Each eye of these folding glasses needs a small arm that carries a soft nose pad. That makes 400,000 a year.

Origin: the point where the arm leaves the rim; x along the rim's tangent toward the nose, y toward the lens centre. Behind the origin, on the -x side, the rim's ridge curves at R17 about (0, 17), and its rear flank slopes at 45 degrees. The arm is brazed to that flank.

The pad's socket is 5 mm deep, and its bottom is at (14.8, 3.7). Its axis points 38 degrees up from x toward y. The pad is pushed on and must not slip off in use. The arm has to stay in one plane parallel to the lens, because the other eye folds close behind it.

Putting the glasses on loads each pad with 0.5 N, about 14.4 mm from the origin. An optician may want to bend the arm a little. Sweat is constant.

This is a wire part. I form it from 1 mm soft 316L stainless steel, which takes silver braze with a flux for stainless and can be bent a little to fit a nose, and lacquer it afterwards against sweat. Nickel silver brazes more easily, but with constant sweat it gives off nickel beside the nose wherever the lacquer wears. 316L releases very little even when bare.

The foot follows the rim's 17 mm curve for 8 degrees, about 2.4 mm, so the braze has a length of wire to hold. The arm then runs 9.4 mm straight, turns 38 degrees at a 2 mm radius and ends in a 5.3 mm leg, just longer than the pad's socket. All of it lies in one plane.

The end is upset to a bead 1.4 mm across and 0.5 mm high, which keeps the pad on.

With 0.5 N at 14.4 mm, the wire at the foot sees 7.2 / 0.098 = 73 MPa. Soft 316L yields at about 170 MPa or more. At 0.8 mm the stress would be 143, too close to that for an arm that is loaded each time the glasses go on.

The part in OpenSCAD (millimetres):

```openscad
// Pad arm.

$fn = 96;

RIM_ARCS = [[3.6, 7, 70], [0, 69, 26], [0, 23, 15], [1, 7, 73], [0, 19, 24], [0, 17, 50], [0, 50, 12]];  // straight, radius, turn
ARM_D = 1;  // soft 316L stainless steel wire: it lies beside the nose, in sweat
ARM_SEAT = 0.35;
ARM_FOOT = 8;
ARM_LEGS = [9.4, 5.3];
ARM_BEND = 38;
ARM_R = 2;
ARM_BEAD = [1.4, 0.5];
eps = 0.01;

// A wire's upset end, below the origin.
module bead(size) {
    translate([0, 0, -size[1]])
        cylinder(d = size[0], h = size[1]);
}

ARM_IN = ARM_SEAT - ARM_D / sqrt(8);
FOOT_R = RIM_ARCS[len(RIM_ARCS) - 2][1] - ARM_IN;

// Straight wire along x, eps longer at each end.
module leg(length) {
    translate([-eps, 0, 0])
        rotate([0, 90, 0])
            cylinder(d = ARM_D, h = length + 2 * eps);
}

// Wire bent about the z axis, from angle a through turn.
module bend(r, a, turn) {
    rotate([0, 0, a])
        rotate_extrude(angle = turn, $fn = 360)
            translate([r, 0])
                circle(d = ARM_D, $fn = 96);
}

// The brazed foot follows the rim; the arm leaves it along x, and turns up to the pad.
module arm() {
    translate([0, FOOT_R, 0])
        bend(FOOT_R, -90 - ARM_FOOT, ARM_FOOT);
    leg(ARM_LEGS[0]);
    translate([ARM_LEGS[0], ARM_R, 0]) {
        bend(ARM_R, -90, ARM_BEND);
        rotate([0, 0, ARM_BEND])
            translate([0, -ARM_R, 0]) {
                leg(ARM_LEGS[1] - ARM_BEAD[1]);
                translate([ARM_LEGS[1], 0, 0])
                    rotate([0, 90, 0])
                        bead(ARM_BEAD);
            }
    }
}

arm();
```
